A line-following robot lights the sheet with a red lamp and reads the reflection with a photoresistor beside it. Lamp light must not reach the receiver directly, and room light should be kept down. Design the shield for one such pair; the car has a left and a right pair, so ten are needed a year.

Datum: the sensor board's lower face, midway between lamp and receiver; distances downward.

- Lamp: 5 mm across, 8.6 mm long, with a flange 5.8 mm across and 1 mm high at the board.
- Receiver: 4.9 mm across, its face at 6.7 mm.
- They stand 7.4 mm apart.
- An M2 screw passes 9.5 mm to one side, square to the line through the pair. Its head seats at 2 mm and clamps shield and board together.
- Sheet: at 14.7 mm, with joints that stand up 1 mm.

Two sleeves in one body keep the lamp's light away from the receiver until it has met the sheet. Both bores are 6.2 mm, which clears the lamp's flange by 0.2 mm all round. The wall between them is 1.2 mm, the same as outside.

The sleeves are 9.7 mm long and end 5 mm above the sheet, well clear of the joints. The receiver then sits 3 mm back from the mouth. From its centre it sees a circle of about 2 x 8 x 3.1/3 = 16.5 mm on the sheet, and most light from further aside is cut off.

A lug 7 mm wide and 2 mm thick reaches the screw, so the hood needs no fastener of its own. Since both bores are alike, the same piece turned round serves the other side.

It is sintered in PA12 and dyed black, because white nylon this thin would let light through.

The model, in CadQuery:

```python
"""Sensor hood. Two sleeves, so that the receiver sees only the floor; the board's face on z = 0, the screw at +y."""

import cadquery as cq

POST_PITCH_Y = 45
M2_CLEAR = 2.4
EYE_Y, EYE_PITCH = 13, 7.4  # the receivers straddle a 20 mm line
HOOD_BORE, HOOD_WALL, HOOD_H, HOOD_T, HOOD_LUG = 6.2, 1.2, 9.7, 2, 7

lug = POST_PITCH_Y / 2 - EYE_Y
sleeve = HOOD_BORE + 2 * HOOD_WALL
tab = (
    cq.Workplane("XY")
    .box(HOOD_LUG, lug, HOOD_T, centered=(True, False, False))
    .union(cq.Workplane("XY").center(0, lug).circle(HOOD_LUG / 2).extrude(HOOD_T))
)
hood = (
    cq.Workplane("XY")
    .slot2D(EYE_PITCH + sleeve, sleeve)
    .extrude(HOOD_H)
    .union(tab)
    .faces(">Z")
    .workplane(origin=(0, 0, 0))
    .pushPoints([(0, lug)])
    .hole(M2_CLEAR)
    .pushPoints([(-EYE_PITCH / 2, 0), (EYE_PITCH / 2, 0)])
    .hole(HOOD_BORE)
)

result = hood
```
